This shaft carries one wheel of a small indoor robot and turns it at up to 100 rpm. Measure everything from the inner bearing's inward face, positive toward the wheel.

Two ball bearings with 12 mm bores sit at 0 to 8 mm and 17 to 25 mm. A loose ring, bore 12.1 mm, fills 25 to 32 mm. The wheel hub follows from 32 to 52 mm, with a 12 mm bore and a 4 x 4 x 16 mm parallel key centred at 41 mm. A retainer plate and an M4 screw clamp hub and ring from the end. On the inward side a coupling hub grips from -13 to -3 mm. Its D bore is 8 mm, 7 mm over the flat.

The wheel's mid-plane is at 64 mm. It brings 100 N radially, 57 N of side thrust at 76 mm radius, and 4.3 N m of torque. We make 40 a year.

Load and torque reverse often on a 12 mm diameter, so the shaft is C45 steel. It is turned with stock on the seats, the keyway and flat are milled, and then all seats are ground in one holding so that they run true to each other. Blackening is enough for indoor use.

In bending the worst section is the keyway's inner end. The bending there, with the torque's 57 N of traction included, is about 7.6 N m, and the 2.5 mm deep keyway leaves about 130 mm³: close to 60 MPa. The 8 mm end sees only torque. Counted as a 7 mm round because of its flat, it has 67 mm³, so 4.3 N m gives at most 64 MPa in shear.

A 16 mm collar, 9 mm long, keeps the bearings' inner rings apart. The bearing seats are 12.01 mm for a light press fit. The hub seat is 11.98 mm, so that the wheel slides off.

The shaft ends 0.5 mm short of the hub's face. Otherwise the retainer would bottom on the shaft and leave the hub loose.

The part in build123d (millimetres):

```python
"""Wheel shaft. z runs toward the wheel from the shaft's inner end, 15 mm inward of the inner bearing's inward face.

The constants for places along the axle count from the middle of the vehicle, where that bearing face lies at 186.
"""

import math
from build123d import *

WHEEL_FACE = 276  # from the middle of the vehicle to the outer wheel plate
WHEEL_W = 52
TAP_DRILL = {4: 3.3, 5: 4.2, 6: 5}
MOTOR_SHAFT_D = 8
MOTOR_FLAT = 7
BEARING_BORE = 12
BEARING_W = 8
BEARING_AT = (186, 203)
HUB_T = 6
HUB_NOSE_L = 14
HUB_AT = WHEEL_FACE - WHEEL_W - HUB_T
HUB_END = HUB_AT + HUB_T + HUB_NOSE_L
RING_AT = BEARING_AT[1] + BEARING_W
SHAFT_START, SHAFT_END = 171, HUB_END - 0.5
SHAFT_STUB_D, SHAFT_STUB_END = MOTOR_SHAFT_D - 0.02, BEARING_AT[0] - 0.5
SHAFT_SEAT_D, SHAFT_HUB_D, SHAFT_COLLAR_D = BEARING_BORE + 0.01, BEARING_BORE - 0.02, 16  # m5 under the bearings
SHAFT_FLAT_L = 13
SHAFT_TAP = (13, 16)
KEY_W = 4
KEY_L = 16
KEY_SHAFT_DEPTH = 2.5
KEY_AT = HUB_AT + 9


def tan(degrees):
    return math.tan(math.radians(degrees))


def revolved(points):
    """A turned body from its (radius, z) outline."""
    with BuildPart() as body:
        with BuildSketch(Plane.XZ):
            with BuildLine():
                Polyline(*points, close=True)
            make_face()
        revolve(axis=Axis.Z)
    return body.part


def blind_hole(d, depths):
    """The room of a tapped hole from z = 0 down: thread, plain core hole, drill point."""
    thread, hole = depths
    core = TAP_DRILL[d] / 2
    return revolved([(0, 0), (d / 2, 0), (d / 2, -thread), (core, -thread), (core, -hole), (0, -hole - core * tan(20))])


def shaft_outline(stock=0.0):
    """Radius and z of the wheel shaft from its inner end; stock is left on the seats that are ground."""
    stub, seat, collar, hub, lead = SHAFT_STUB_D / 2 + stock, SHAFT_SEAT_D / 2 + stock, SHAFT_COLLAR_D / 2, SHAFT_HUB_D / 2 + stock, 0.5
    points = [(stub - lead, SHAFT_START), (stub, SHAFT_START + lead), (stub, SHAFT_STUB_END), (seat - lead, SHAFT_STUB_END), (seat, SHAFT_STUB_END + lead),
              (seat, BEARING_AT[0] + BEARING_W), (collar, BEARING_AT[0] + BEARING_W), (collar, BEARING_AT[1]), (seat, BEARING_AT[1]),
              (seat, RING_AT), (hub, RING_AT + lead), (hub, SHAFT_END - lead), (hub - lead, SHAFT_END)]
    return [(r, z - SHAFT_START) for r, z in points]


length = SHAFT_END - SHAFT_START
with BuildPart() as shaft:
    add(revolved([(0, 0), *shaft_outline(), (0, length)]))
    with Locations((MOTOR_FLAT - MOTOR_SHAFT_D / 2, 0, 0)):  # flat for the coupling's D bore
        Box(MOTOR_SHAFT_D, MOTOR_SHAFT_D, SHAFT_FLAT_L, align=(Align.MIN, Align.CENTER, Align.MIN), mode=Mode.SUBTRACT)
    with BuildSketch(Plane.YZ.offset(BEARING_BORE / 2 - KEY_SHAFT_DEPTH)):
        with Locations((0, KEY_AT - SHAFT_START)):
            SlotOverall(KEY_L, KEY_W, rotation=90)
    extrude(amount=KEY_W, mode=Mode.SUBTRACT)
    with Locations((0, 0, length)):
        add(blind_hole(4, SHAFT_TAP), mode=Mode.SUBTRACT)

result = shaft.part
```
